- Surrounds the turning tool flange at the end of a robot arm and keeps grease in and splashes out.
- Datum: the end face of the wrist head, 107 mm across; heights are measured outward.
- A reducer's flange, 95 across and 8 thick, lies on that face. The same eight screws must hold ring and reducer, in M3 threads on an 84 circle in the head.
- Above its flange the reducer is 74 across, up to 15.
- The tool flange, 63 across, turns from 16 to 33. The tool bolts on at 33, so the ring must end below that.
- A 63 × 75 × 7 lip seal runs on the tool flange.
- Grease behind the seal is renewed through M10×1 plugs, in one side and out the other.
- The joint passes 73 N m of peak torque.
- A drilled spot on the tool's rim marks the joint's zero. The ring needs one to face it, in line with a screw.
- 300 are made each year.

Everything here is concentric, so the ring is turned from 6061 bar and then drilled. It is 104 mm across, just inside the head's 107, and ends at 31, which leaves 2 mm below the tool face.

The ring must clamp the reducer and not the head. Its skirt fits over the 95 mm flange but stops 0.3 mm short of the head, so all the screw force goes through the flange. Deep counterbores put the M3 heads at 17 mm, over 9 mm of solid metal, and M3×25 screws then reach 8 mm into the head.

Inside, 75 mm clears the reducer's body. A narrow 70 mm lip stops the seal, which sits in the top 7 mm. The two M10×1 ports lie opposite each other at 17 mm, between the screws, so fresh grease pushes the old right across.

The part in CadQuery (millimetres):

```python
"""Flange ring."""

import math
import cadquery as cq

LEAD_IN = 0.5
SLIP = 0.04
CLEAR = {3: 3.4, 4: 4.5, 5: 5.5, 6: 6.6, 8: 9, 10: 11, 12: 13.5, 16: 18}
SINK = {3: 6, 4: 8, 5: 10, 6: 11, 8: 14, 10: 18, 12: 20, 16: 32}

WAVE_J6_OD, WAVE_J6_FLANGE, WAVE_J6_PCD = 95, 8, 84
WAVE_SCREWS = 8
BLACK_RING_D, BLACK_RING_H = 104, 31

JIG_POINT = math.tan(math.radians(31))  # the drill press's 118 degree drills

# The closed profile of a turned piece, with its square outer corners chamfered.
outer = BLACK_RING_D / 2
seat = (WAVE_J6_OD + SLIP) / 2
bore, lip = 75 / 2, 70 / 2
profile = [
    (outer - LEAD_IN, 0.3),
    (outer, 0.3 + LEAD_IN),
    (outer, BLACK_RING_H - LEAD_IN),
    (outer - LEAD_IN, BLACK_RING_H),
    (bore + LEAD_IN, BLACK_RING_H),
    (bore, BLACK_RING_H - LEAD_IN),
    (bore, BLACK_RING_H - 7),
    (lip + LEAD_IN, BLACK_RING_H - 7),
    (lip, BLACK_RING_H - 7 - LEAD_IN),
    (lip, 22.5 + LEAD_IN),
    (lip + LEAD_IN, 22.5),
    (bore, 22.5),
    (bore, WAVE_J6_FLANGE + LEAD_IN),
    (bore + LEAD_IN, WAVE_J6_FLANGE),
    (seat, WAVE_J6_FLANGE),
    (seat, 0.3 + LEAD_IN),
    (seat + LEAD_IN, 0.3),
]
ring = cq.Workplane("XZ").polyline(profile).close().revolve(360, (0, 0, 0), (0, 1, 0))

# Counterbored screws
ring = (
    ring.faces(">Z")
    .workplane(origin=(0, 0, 0))
    .polarArray(WAVE_J6_PCD / 2, 180 / WAVE_SCREWS, 360, WAVE_SCREWS)
    .cboreHole(CLEAR[3], SINK[3], BLACK_RING_H - 17)
)

# Fine threads for plugs, on opposite sides
ring_plugs = cq.Workplane("YZ", origin=(0, 0, 17)).circle(10 / 2).extrude(BLACK_RING_D, both=True)

# A drilled spot. Two of them face each other across a joint at its zero, which finds the motor's turn after a lost count.
zero_mark = (
    cq.Workplane("XZ", origin=(BLACK_RING_D / 2 + 0.02, 0, BLACK_RING_H - 4))
    .polyline([(0, 0), (0, 1.5), (-1.5, 1.5), (-1.5 - 1.5 * JIG_POINT, 0)])
    .close()
    .revolve(360, (0, 0, 0), (1, 0, 0))
    .rotate((0, 0, 0), (0, 0, 1), 90 - 180 / WAVE_SCREWS)
)

result = ring.cut(ring_plugs).cut(zero_mark)
```
